- Removable rear panel of a tall hood over a drive and a circuit board. A fitter takes it off for service.
- Datum: the bottom edge of the hood, midway between its two side walls, which are 280 mm apart inside.
- The hood's top is 416 mm above the datum and has a rounded bend.
- The panel rests on a deck's edge and on a folded lip, both in one plane, 2 mm inside the side walls' rear edges.
- Four M4 threads: 100 mm either side of centre, at heights of 81.5 and 396 mm.
- No cable passes through. Dust and stray sparks; no load beyond handling.
- One hood a machine, 20 machines a year.

Because no cable passes through, the panel can be a loose flat plate that comes away completely after four screws.

It is laser-cut from 2 mm steel sheet, so it finishes flush with the rear edges of the side walls. No fold is needed: the deck's edge and the lip support it near the bottom and at the top.

The width is 278 mm, which leaves 1 mm at each side for the coat and for weld distortion of the hood. The height is 412 mm, ending 4 mm below the top so that the panel stays clear of the bend. Corners have a 3 mm radius.

Four 4.5 mm holes match the M4 threads and leave some play for fitting. The panel weighs 278 x 412 x 2 mm x 7.85 g/cm³ = 1.8 kg, easy to hold with one hand. It is powder-coated.

CAD program (FreeCAD, mm):

```python
"""Hood back. Opens the Y drive and the head board; no cable passes through it.

z is up, and the hood's bottom edge, the brief's datum, is at z = 106. The panel rests on the plane y = 227, with +y to the rear.
"""

import FreeCAD as App
import Part
from FreeCAD import Vector

DEEP_PROFILE = 180
GRID = 45
DECK_Z = 45
SKIN_T = 2
PLATE_X = 140
Y_DRIVE_Z = DEEP_PROFILE / 2 + GRID
Y_DECK_T = 15
Y_DECK_REAR = 227
TOOL_HOOD_BOTTOM = 106
TOOL_HOOD_TOP = 522
TOOL_HOOD_REAR_SCREWS = (-100, 100)
TOOL_HOOD_LIP = 30
CLEARANCE = {3: 3.4, 4: 4.5, 5: 5.5, 6: 6.6, 8: 9, 10: 11, 12: 14, 16: 18}
Y = Vector(0, 1, 0)


def hole(shape, way, points, d, depth):
    """Holes into the face that looks along way."""
    return shape.cut([Part.makeCylinder(d / 2, depth, Vector(*p), -way) for p in points])


Y_DECK_Z = (Y_DRIVE_Z + DECK_Z, Y_DRIVE_Z + DECK_Z + Y_DECK_T)
Y_DECK_MIDDLE = sum(Y_DECK_Z) / 2
TOOL_HOOD_REAR = Y_DECK_REAR + SKIN_T
HOOD_BACK_SCREWS = (Y_DECK_MIDDLE, TOOL_HOOD_TOP - TOOL_HOOD_LIP + 10)


def hood_back_holes(y, heights):
    return [(x, y, z) for x in TOOL_HOOD_REAR_SCREWS for z in heights]


back = Part.makeBox(
    2 * PLATE_X - 2,
    SKIN_T,
    TOOL_HOOD_TOP - 2 * SKIN_T - TOOL_HOOD_BOTTOM,
    Vector(1 - PLATE_X, Y_DECK_REAR, TOOL_HOOD_BOTTOM),
)
back = back.makeFillet(3, [e for e in back.Edges if e.BoundBox.YLength > SKIN_T / 2])
back = hole(back, Y, hood_back_holes(TOOL_HOOD_REAR, HOOD_BACK_SCREWS), CLEARANCE[4], SKIN_T)

result = back
Part.show(result)
```
